A servo's output: driven by the last pinion, it turns the customer's horn. Heights in mm from the lower bearing's underside.
- Bearings 6 x 12 x 3: lower at 0, inner ring on a fixed post; upper at 8.1, outer ring in the case.
- Pinion: 13 teeth, module 0.4, 20°, shift +0.35, 11 away, height 1.8 to 5.7; ratio 42:13.
- Above that pinion a wheel of radius 7.4 turns, height 5.7 to 7.7.
- Horn: 25 teeth, 5.9 over the tips, M3 screw 5 deep; the case ends at 12.7.
- 1.28 N m at stall, plus 128 N sideways at 17.
- Case stops at ±100°, from radius 6.1 outward, height 5.6 to 8.1.
- A potentiometer's plastic tab, 3 x 1.5, height 2.95 to 5.1, must follow without play.
- 100,000 a year.

Teeth, spline, stop and slot on one shaft would take many cuts from bar. At this volume I metal injection mould it in 42CrMo4 and machine only the thread, the slot's flanks and the two bearing seats. The tooth load, 1.28 / 0.0084 = 152 N, calls for hardening, here to 38 HRC.

The 42-tooth wheel is 3.5 mm thick. A 14 mm skirt below it holds the lower bearing, which reaches up into the wheel and saves height. The hub above is 6.8 mm: the neighbouring wheel passes it with 0.2 mm to spare.

On the far side of the hub a lug, 2.2 mm wide and out to radius 7.65, meets the stops over about 3.2 mm². At 190 N that is 59 MPa on their faces.

The slot is 1.46 mm wide, so it grips the tab by 0.04, and chamfers lead the tab in. The spline ends at 17 mm, 4.3 clear of the case, with M3 thread 5.5 mm deep.

The part in build123d (millimetres):

```python
"""Output gear. Wheel, stop lug, journal and spline in one; the lower bearing's underside, the brief's height 0, lies at z = 26.7."""

from math import acos, cos, pi, radians, sin, tan
from build123d import *

LEAD_IN = 0.2
PRESSURE_ANGLE = 20
SHIFT = 0.35
CLOSE_MESH = 0.015
OUTPUT_WHEEL = (0.4, 42, -SHIFT, CLOSE_MESH)
WHEEL_GAP = 0.4
GEAR_1_Z = 25.2
WHEEL_1_T = 1
WHEEL_2_T = 1.5
OUTPUT_WHEEL_T = 3.5
WHEEL_2_Z = GEAR_1_Z + WHEEL_1_T + WHEEL_GAP
PINION_3_Z = OUTPUT_WHEEL_Z = WHEEL_2_Z + WHEEL_2_T + WHEEL_GAP
OUTPUT_WHEEL_TOP = OUTPUT_WHEEL_Z + OUTPUT_WHEEL_T
BEARING, LOWER_BEARING_Z, UPPER_BEARING_Z = (6, 12, 3), 26.7, 34.8
RING_T = 0.8
RING_RELIEF = 0.15
OUTPUT_FLOAT = 0.15
LOWER_SEAT_D = 11.99
JOURNAL_D = 5.99
SKIRT_D, HUB_D, HUB_TOP = 14, 6.8, UPPER_BEARING_Z - OUTPUT_FLOAT
SLOT_W, SLOT_L, SLOT_DEPTH = 1.46, 4.5, 2.2  # grips the potentiometer's tab by 0.04
LUG_W, LUG_R, LUG_TOP, LUG_ROOT_R = 2.2, 7.65, 34.4, 1.5
SPLINE_TEETH, SPLINE_D, SPLINE_ROOT_D, SPLINE_LAND = 25, 5.9, 5.3, 0.1
SPLINE_Z, SPLINE_TOP, SPLINE_CHAMFER = 38.4, 43.7, 0.55
HORN_THREAD, HORN_THREAD_L, HORN_DRILL_D, HORN_DRILL_L, HORN_SINK_D = 3, 5.5, 2.5, 7.5, 3.4
SLOT_Z = LOWER_BEARING_Z + BEARING[2] + RING_RELIEF
ON_BASE = (Align.CENTER, Align.CENTER, Align.MIN)
HANGING = (Align.CENTER, Align.CENTER, Align.MAX)


def level(z):
    return Plane.XY.offset(z)


def drill_point(diameter):
    return diameter / 2 / tan(radians(59))


def tip_d(gear):
    module, teeth, shift, _ = gear
    return module * (teeth + 2 + 2 * shift)


def root_d(gear):
    module, teeth, shift, _ = gear
    return module * (teeth - 2.5 + 2 * shift)


def flank(gear, inner_d, outer_d, count=5):
    """(radius, half the tooth's angle) along an involute flank; it is radial inside the base circle."""
    module, teeth, shift, backlash = gear
    angle = radians(PRESSURE_ANGLE)
    base_r = module * teeth / 2 * cos(angle)
    at_base = (pi / 2 + 2 * shift * tan(angle) - backlash / module) / teeth + tan(angle) - angle
    radii = [(inner_d + (outer_d - inner_d) * k / (count - 1)) / 2 for k in range(count)]
    rolls = [acos(min(base_r / r, 1)) for r in radii]
    return [(r, at_base - tan(roll) + roll) for r, roll in zip(radii, rolls)]


def polar(radius, angle):
    return radius * cos(angle), radius * sin(angle)


def gear_outline(gear):
    """A spur gear with a tooth on +x."""
    side, pitch = flank(gear, root_d(gear), tip_d(gear)), 2 * pi / gear[1]
    (root_r, root_half), (tip_r, _) = side[0], side[-1]
    with BuildSketch(mode=Mode.PRIVATE) as outline:
        with BuildLine():
            for middle in (k * pitch for k in range(gear[1])):
                rising = [polar(r, middle - half) for r, half in side]
                falling = [polar(r, middle + half) for r, half in reversed(side)]
                Spline(*rising)
                ThreePointArc(rising[-1], polar(tip_r, middle), falling[0])
                Spline(*falling)
                ThreePointArc(falling[-1], polar(root_r, middle + pitch / 2), polar(root_r, middle + pitch - root_half))
        make_face()
    return outline.sketch


def spline_corners():
    """The V teeth of the output spline, with a land at tip and root."""
    pitch = 2 * pi / SPLINE_TEETH
    tooth = [(d / 2, middle + side * SPLINE_LAND / d) for d, middle in ((SPLINE_D, 0), (SPLINE_ROOT_D, pitch / 2)) for side in (-1, 1)]
    return [polar(r, k * pitch + angle) for k in range(SPLINE_TEETH) for r, angle in tooth]


def lug_outline():
    """The hub with the stop lug on +x."""
    with BuildSketch(mode=Mode.PRIVATE) as outline:
        Circle(HUB_D / 2)
        Rectangle(2 * LUG_R, LUG_W, align=(Align.MIN, Align.CENTER))
        fillet(outline.vertices().filter_by_position(Axis.X, 0, HUB_D / 2 - 0.01), LUG_ROOT_R)
        Circle(LUG_R, mode=Mode.INTERSECT)
    return outline.sketch


with BuildPart() as gear:
    # Spline, chamfered at the top
    with BuildSketch(level(SPLINE_Z)):
        Polygon(*spline_corners(), align=None)
    extrude(amount=SPLINE_TOP - SPLINE_Z)
    with BuildSketch(Plane.XZ):
        Polygon((0, SPLINE_Z), (SPLINE_D / 2, SPLINE_Z), (SPLINE_D / 2, SPLINE_TOP - SPLINE_CHAMFER),
                (SPLINE_D / 2 - SPLINE_CHAMFER, SPLINE_TOP), (0, SPLINE_TOP), align=None)
    revolve(axis=Axis.Z, mode=Mode.INTERSECT)
    # Journal, hub and skirt
    with BuildSketch(Plane.XZ):
        Polygon((0, LOWER_BEARING_Z), (SKIRT_D / 2, LOWER_BEARING_Z), (SKIRT_D / 2, OUTPUT_WHEEL_Z), (HUB_D / 2, OUTPUT_WHEEL_Z),
                (HUB_D / 2, HUB_TOP), (JOURNAL_D / 2, HUB_TOP), (JOURNAL_D / 2, SPLINE_Z - LEAD_IN),
                (SPLINE_D / 2, SPLINE_Z), (0, SPLINE_Z), align=None)
    revolve(axis=Axis.Z)
    # Wheel and stop lug
    with BuildSketch(level(OUTPUT_WHEEL_Z)):
        add(gear_outline(OUTPUT_WHEEL))
    extrude(amount=OUTPUT_WHEEL_T)
    with BuildSketch(level(OUTPUT_WHEEL_TOP)):
        add(lug_outline())
    extrude(amount=LUG_TOP - OUTPUT_WHEEL_TOP)
    # Seat of the lower bearing, and the slot that turns the potentiometer
    with Locations(level(LOWER_BEARING_Z)):
        Cylinder(LOWER_SEAT_D / 2, BEARING[2], align=ON_BASE, mode=Mode.SUBTRACT)
        Cone(LOWER_SEAT_D / 2 + LEAD_IN, LOWER_SEAT_D / 2, LEAD_IN, align=ON_BASE, mode=Mode.SUBTRACT)
        Cylinder(BEARING[1] / 2 - RING_T, SLOT_Z - LOWER_BEARING_Z, align=ON_BASE, mode=Mode.SUBTRACT)
    with BuildSketch(level(SLOT_Z)):
        SlotOverall(SLOT_L, SLOT_W)
    extrude(amount=SLOT_DEPTH, mode=Mode.SUBTRACT)
    chamfer([e for e in gear.edges().filter_by_position(Axis.Z, SLOT_Z - 0.01, SLOT_Z + 0.01) if e.length < SLOT_L], LEAD_IN)
    # M3 for the horn's screw
    with Locations(level(SPLINE_TOP)):
        CounterSinkHole(HORN_THREAD / 2, HORN_SINK_D / 2, HORN_THREAD_L, 90)
        Cylinder(HORN_DRILL_D / 2, HORN_DRILL_L, align=HANGING, mode=Mode.SUBTRACT)
    with Locations(level(SPLINE_TOP - HORN_DRILL_L)):
        Cone(0, HORN_DRILL_D / 2, drill_point(HORN_DRILL_D), align=HANGING, mode=Mode.SUBTRACT)

result = gear.part
```
